Two wires leave the rear wall of a small actuator, and water must not follow them in. This piece seals and holds them there. Datum: the outer face of the wall, midway between the wires.
- Wires: 1.3 mm across, one above the other, 1.7 mm apart.
- Wall: 1.4 mm thick, with a notch 2.6 mm wide and 4.4 mm high, split at mid-height between two shells that close on the piece.
- A mounting eye stands out from the wall, its side 1.2 mm from the wires' centreline. The other side is free for 3 mm.
- Behind the wall there is room 6.6 mm high and 1 mm deep. On the side away from the eye it ends at a screw boss, 1 mm from the wires' centreline.
- A tug on the lead must not pull the piece out.
- IP54, from -10 to 50 °C.
- 50,000 a year.

The shells close round the piece, so they can do the sealing. The neck is moulded larger than the notch, about 2.9 x 4.85 mm, so that the rubber between notch and wires is squeezed by 20%. The wire holes are moulded at the wires' own 1.3 mm; the closing shells then press them tight, and threading stays easy.

Flanges 6.4 mm high lie on both sides of the wall and overlap the notch by 1 mm above and below. The inner one, 0.8 mm thick, resists a tug on the lead. The outer one is 1.3 mm thick and fits beside the eye.

EPDM stands weather and stays elastic at -10 °C. It is pressed in a mould, and it is soft enough for the inner flange to strip off the core without a split tool.

The model, in FreeCAD:

```python
"""Grommet. Along z from the housing's rear face, about the middle of the two wires; its neck is drawn free, before the shells squeeze it."""

import FreeCAD as App
import Part
from FreeCAD import Vector

WALL = 1.4
REAR_EYE_W = 10
WIRE_D, WIRE_Y, WIRE_PITCH = 1.3, 6.2, 1.7
GROMMET_OUT, GROMMET_FAR, GROMMET_H = 1.3, 8.6, 6.4
NECK_W, NECK_H, GROMMET_IN = 2.6, 4.4, 0.8  # its notch in the shells, and its inner flange
SQUEEZE = 0.2  # of the rubber between the notch and the wires, which it seals and grips

near = REAR_EYE_W / 2 - WIRE_Y
flange = Part.makeBox(GROMMET_FAR - WIRE_Y - near, GROMMET_H, GROMMET_OUT, Vector(near, -GROMMET_H / 2, -GROMMET_OUT))
flange = flange.makeFillet(0.5, [e for e in flange.Edges if abs(e.CenterOfMass.z + GROMMET_OUT / 2) < 0.01])
flange = flange.makeChamfer(0.3, [e for e in flange.Edges if e.CenterOfMass.z < -GROMMET_OUT + 0.01])

neck_w = WIRE_D + (NECK_W - WIRE_D) / (1 - SQUEEZE)
neck_h = 2 * WIRE_D + (NECK_H - 2 * WIRE_D) / (1 - SQUEEZE)
neck = Part.makeBox(neck_w, neck_h, WALL + 0.1, Vector(-neck_w / 2, -neck_h / 2, 0))

inner = Part.makeBox(NECK_W - 0.3, GROMMET_H, GROMMET_IN, Vector(-NECK_W / 2, -GROMMET_H / 2, WALL + 0.1))

grommet = flange.multiFuse([neck, inner]).removeSplitter()
for y in (-WIRE_PITCH / 2, WIRE_PITCH / 2):
    grommet = grommet.cut(Part.makeCylinder(WIRE_D / 2, 10, Vector(0, y, -5)))

result = grommet.removeSplitter()
Part.show(result)
```
